A car door's striker, an 8 mm bar, is caught and held by this turning piece. With its 8.85 mm pivot pin as origin, the bar arrives from +y and is held at (15, −2); it may pull toward +y with 8,900 N, or press along the pin's axis with 11,000 N. A pawl pivoting at (36.5, 1) holds the piece with a tooth ending in a 23.5 mm arc, at 214° from x, and must also hold it 25° earlier. The piece opens by 57° anticlockwise and overruns 7.5° in a slam, against 8 mm rubber stops centred at (−22.5, −0.5) and (−10.5, −16.4). A spring's 1.4 mm end, at (−1.9, 19.5), pushes it open toward −x. The plates leave 6.6 mm, less a soft cover of 0.8 mm per face, which is also 1.2 mm thick on the jaw that the arriving bar hits. 300,000 a year.

Pull on the bar acts at 15 mm and the pawl's line passes 19.6 mm from the pin, so the tooth force is 8,900 × 15 / 19.6 = 6.8 kN. That calls for 42CrMo4, hardened, and 4.76 mm thick to fit the room with its cover.

The body is a disc of 22.5 mm radius, cut by a fork. The steel fork is 9.6 mm wide; the cover on the striking jaw brings it to 8.4 mm, which leaves 0.2 mm each side of the bar. The holding jaw stays bare, because a soft layer would be crushed. At least 5.5 mm of steel remains between fork and bore.

Two equal steps, 25° apart, take the pawl, and a ramp after the first lifts it toward the second. Flanks are cut to meet both rubber stops, and a notch keeps the spring's end.

It is blanked, then shaved in the 9 mm bore and on both steps for smooth, square bearing faces. Corners that would be sharp have 0.7 mm radii. Zinc flake avoids the embrittlement that plating risks.

The part in CadQuery (millimetres):

```python
"""Catch."""

from math import cos, radians, sin, tan
import cadquery as cq

claw_t = 4.76
play = 0.2
pawl_at = cq.Vector(36.5, 1)
bore_d = 9
striker_d, striker_at = 8, cq.Vector(15, -2)
catch_r = 22.5
half_latch = 25
catch_hook = cq.Vector(-1.9, 19.5)
catch_wire = 1.4
pawl_r = 23.5
pawl_angle = 214
wrap = 1.2


def outline(*corners):
    """A plate through corners (x, y, radius)."""
    path = cq.Workplane("XY")
    points = [cq.Vector(x, y) for x, y, r in corners]
    for i, (x, y, r) in enumerate(corners):
        at = points[i]
        back = (points[i - 1] - at).normalized()
        ahead = (points[(i + 1) % len(points)] - at).normalized()
        half_angle = back.getAngle(ahead) / 2
        reach = r / tan(half_angle)
        start, end = at + back * reach, at + ahead * reach
        path = path.lineTo(start.x, start.y) if i else path.moveTo(start.x, start.y)
        if r:
            middle = at + (back + ahead).normalized() * (r / sin(half_angle) - r)
            path = path.threePointArc((middle.x, middle.y), (end.x, end.y))
    return path.close().extrude(claw_t)


def turned(angle, *corners):
    c, s = cos(radians(angle)), sin(radians(angle))
    return [(x * c - y * s, x * s + y * c, r) for x, y, r in corners]


def moved(at, corners):
    return [(at.x + x, at.y + y, r) for x, y, r in corners]


def sharp(plate):
    """The upright edges of a plate at which its sides are not tangent."""
    sides = plate.faces("not |Z").vals()

    def is_sharp(edge):
        a, b = [f.normalAt(edge.Center()) for f in sides if any(edge.isSame(e) for e in f.Edges())]
        return a.cross(b).Length > 0.02

    return plate.edges("|Z").filter(is_sharp)


def catch_flat(stock=0):
    """Its blank has stock for shaving on both steps and in the bore."""
    x, y, half, spring_x = 10, striker_at.y, striker_d / 2 + play, catch_hook.x - catch_wire / 2
    tooth = moved(pawl_at, turned(pawl_angle, (pawl_r - stock, -2.9, 0), (pawl_r - stock, 8, 0)))
    flat = cq.Workplane("XY").circle(catch_r).extrude(claw_t)
    # The fork with the full-latch step, and the half-latch step with its ramp
    flat = flat.cut(outline((x, y + half, half), (x, y - half - wrap, half), (16.7, y - half - wrap, 1), *tooth, (30, -10, 0), (30, y + half, 0)))
    flat = flat.cut(outline(*turned(-half_latch, *tooth, (28, -3, 0))))
    # The flanks that meet the rubber stops, and the notch that the spring bears in
    flat = flat.cut(outline((-6, -25, 0), (-3, -12, 4), (-12, -6, 9), (-11, 6, 6), (-8, 25, 0), (-30, 25, 0), (-30, -25, 0)))
    flat = flat.cut(outline((spring_x, 25, 0), (spring_x, 15, 2.5), (15, 21, 0), (15, 25, 0)))
    flat = sharp(flat).fillet(0.7)
    return flat.cut(cq.Workplane("XY").circle(bore_d / 2 - stock).extrude(claw_t))


result = catch_flat()
```
